- Closes the outer end of a forklift's rear wheel hub: grease stays in, water and grit stay out.
- Datum: the hub's outer end face.
- The hub's bore is 89.95 mm, with a 1 mm chamfer; the hub is 116 outside.
- Inside, the axle's end lies 4 below the face. A nut of 70 diameter lies 6 to 17 below it. The hub turns round both.
- Outside, 50 is free before anything passes the tyre's side. The wheel's rim, 230 inside, surrounds the hub and stands 58 beyond its face.
- Load: knocks from pallets and kerbs. It must come off for bearing adjustment and go back.
- Two a truck, 300 a year.

A pressed tin cap would need a tool and would dent at the first pallet. At 300 a year I turn a thick one from S235 bar.

Its spigot is 90.08 mm across, 0.13 mm tight in the bore, and 8 mm long with a chamfer to start it. The spigot wall is 5 mm. It takes most of the squeeze, roughly 220 MPa at nominal sizes. S235 bar of 100 mm is only sure of 215 MPa, so the spigot may yield slightly as it goes in. It still springs hard against the bore, and the cap grips without any screw.

The spigot reaches past the nut's outer end, so it is bored to 80 mm and clears the nut by 5 mm all round. The room inside goes 6 mm beyond the hub's face, which leaves 10 mm to the axle's end.

A 96 mm rim stops the cap on the hub face and gives a thin chisel a joint to open for removal. The wheel comes off first: its own rim leaves only 57 mm beside the hub, too little for chisel and hammer. The end is 8 mm thick, with a 6 mm chamfer to shed knocks.

The model, in CadQuery:

```python
"""Grease cap."""

import cadquery as cq

BEARING_30210 = (50, 90, 21.75, 20, 17, 1.5, 9.4, 14.12, -127.99, 143.474)

d = BEARING_30210[1]

spigot = cq.Workplane("XY").circle((d + 0.08) / 2).extrude(-8).faces("<Z").edges().chamfer(1)

cap = (
    cq.Workplane("XY")
    .circle((d + 6) / 2)
    .extrude(14)
    .faces(">Z")
    .edges()
    .chamfer(6)
    .union(spigot)
    .faces("<Z")
    .workplane(origin=(0, 0, -8))
    .hole(d - 10, 14)
)

result = cap
```
